The push handle of a cleaning robot is a steel tube, 22.2 mm outside and 19.2 mm inside. Each end is clamped sideways against a saddle by two M6 cap screws, which cross the tube's axis at 9 and 47 mm from its end. Something has to fill the tube there, so that the screws, tightened to about 6 kN each, don't crush it, and it should close the open end neatly. The screw heads, 10 mm across and 6 mm high, enter through 11 mm holes in the tube's outer side and must not stand out of it. Hands and wet cloths touch the end. With two in each robot, the need is 3,000 a year.

The screws should clamp solid metal, not a 1.5 mm tube wall. So the plug is a solid bar of 6061-T6, 19 mm across, which slides into the 19.2 mm bore, and 58 mm long, which takes in both screws.

Each head sits in an 11 mm counterbore whose floor lies 4 mm outside the axis. The head's flat top then lies 10 mm from the plug's axis, and 13.5 mm of aluminium remains under it. The head's rim, 5 mm to the side, comes nearest the tube's surface. The screws draw the plug 0.11 mm toward the saddle, so even a sharp rim reaches √(9.89² + 5²) = 11.08 mm from the tube's axis, just inside its 11.11 mm radius: the head is flush, with nothing to spare. The ring under the head has about 44 mm², so 6 kN presses with some 136 MPa, about half of what the alloy yields at.

A 22 mm flange covers the tube's cut edge and is bevelled for the hand, and a small chamfer leads the other end in. It is turned from both ends; the cross holes are milled, and anodising protects it from wet cloths.

The part in CadQuery (millimetres):

```python
"""Handle plug. It closes the tube and keeps the screws from crushing it."""

import cadquery as cq

CLEAR = {3: 3.4, 4: 4.5, 5: 5.5, 6: 6.6, 8: 9}
HANDLE_D = 22.225
HANDLE_Y = (82, 328)
HANDLE_POST_Y = 110
HANDLE_SCREW_SPAN = 38
HANDLE_SCREW_Y = (HANDLE_POST_Y - HANDLE_SCREW_SPAN / 2, HANDLE_POST_Y + HANDLE_SCREW_SPAN / 2)
HANDLE_SEAT, HANDLE_SINK_D = 4, 11
HANDLE_PLUG = [(0, -58), (8.5, -58), (9.5, -57), (9.5, 0), (11, 0), (11, 2.5), (8.5, 5), (0, 5)]

PLUG_CROSS_HOLES = [(0, HANDLE_Y[0] - y) for y in HANDLE_SCREW_Y]

plug = (
    cq.Workplane("XZ")
    .polyline(HANDLE_PLUG)
    .close()
    .revolve(360, (0, 0, 0), (0, 1, 0))
    .copyWorkplane(cq.Workplane("YZ", origin=(HANDLE_D / 2, 0, 0)))
    .pushPoints(PLUG_CROSS_HOLES)
    .cboreHole(CLEAR[6], HANDLE_SINK_D, HANDLE_D / 2 - HANDLE_SEAT)
)

result = plug
```
